Inside the sprayer's control cabinet, everything should be wired on the bench and go in as one unit. Design the carrier for it. The cabinet measures 374 x 274 mm inside; its middle is the datum, x to the right and y up. It has four supports for M5 screws at x ±150, y ±110. Its corner posts fill everything beyond x ±172 and y ±122 together. A 270 mm top-hat rail lies level at y 55, with M4 screws at x -100 and 150; with its devices it weighs about 1 kg. The controller board has M3 holes at x -5 and 95, y -88 and -22, and must stand 10 mm off the carrier's face. Shaking reaches 2 g. The back can't be reached once it is in. Five a year.

As the back is out of reach, every thread has to belong to the carrier itself. A flat 2 mm sheet takes pressed-in fasteners, so no loose nut is needed. I choose galvanised DX51D: in a closed cabinet it needs no paint, which would also have to be kept off the fasteners.

The sheet is 330 x 244 mm with 5 mm corners. It stays 7 mm short of the corner posts sideways and 15 mm off the upper and lower walls, where leads can pass.

The sheet has ten holes. Four of 5.5 mm meet the cabinet's supports. Two of 5.4 mm take M4 clinch nuts for the rail, and four of 4.2 mm take 12 mm standoffs for the board. The sheet takes up 2 mm of their length, so the board stands 10 mm off its face. The rail's devices weigh only about 20 N at 2 g, so the plate needs no folded edges.

CAD program (FreeCAD, mm):

```python
"""Mounting plate."""

import FreeCAD as App
import Part
from FreeCAD import Vector

SIDES = (-1, 1)
CLEAR = {3: 3.4, 4: 4.5, 5: 5.5, 6: 6.6, 8: 9, 10: 11}  # clearance holes
CABINET_SCREWS = (150, 110)
PLATE = (330, 244, 2)
DIN_V = 55
DIN_U = (-110, 160)
DIN_SCREW = 10
CONTROLLER_AT = (45, -55)
CONTROLLER_HOLES = (50, 33)
CONTROLLER_SCREWS = [(a * CONTROLLER_HOLES[0], b * CONTROLLER_HOLES[1]) for a in SIDES for b in SIDES]


def four(x, y):
    return [(a * x, b * y) for a in SIDES for b in SIDES]


STANDOFFS = [(CONTROLLER_AT[0] + u, CONTROLLER_AT[1] + v) for u, v in CONTROLLER_SCREWS]
DIN_SCREWS = [(DIN_U[0] + DIN_SCREW, DIN_V), (DIN_U[1] - DIN_SCREW, DIN_V)]
STANDOFF_D, CLINCH_D = 4.2, 5.4

plate = Part.makeBox(*PLATE, Vector(-PLATE[0] / 2, -PLATE[1] / 2, 0))
corners = [e for e in plate.Edges if abs(e.CenterOfMass.z - PLATE[2] / 2) < 1e-6]
plate = plate.makeFillet(5, corners)

holes = []
for spots, d in ((four(*CABINET_SCREWS), CLEAR[5]), (STANDOFFS, STANDOFF_D), (DIN_SCREWS, CLINCH_D)):
    for x, y in spots:
        holes.append(Part.makeCylinder(d / 2, PLATE[2] + 2, Vector(x, y, -1)))

result = plate.cut(holes)
Part.show(result)
```
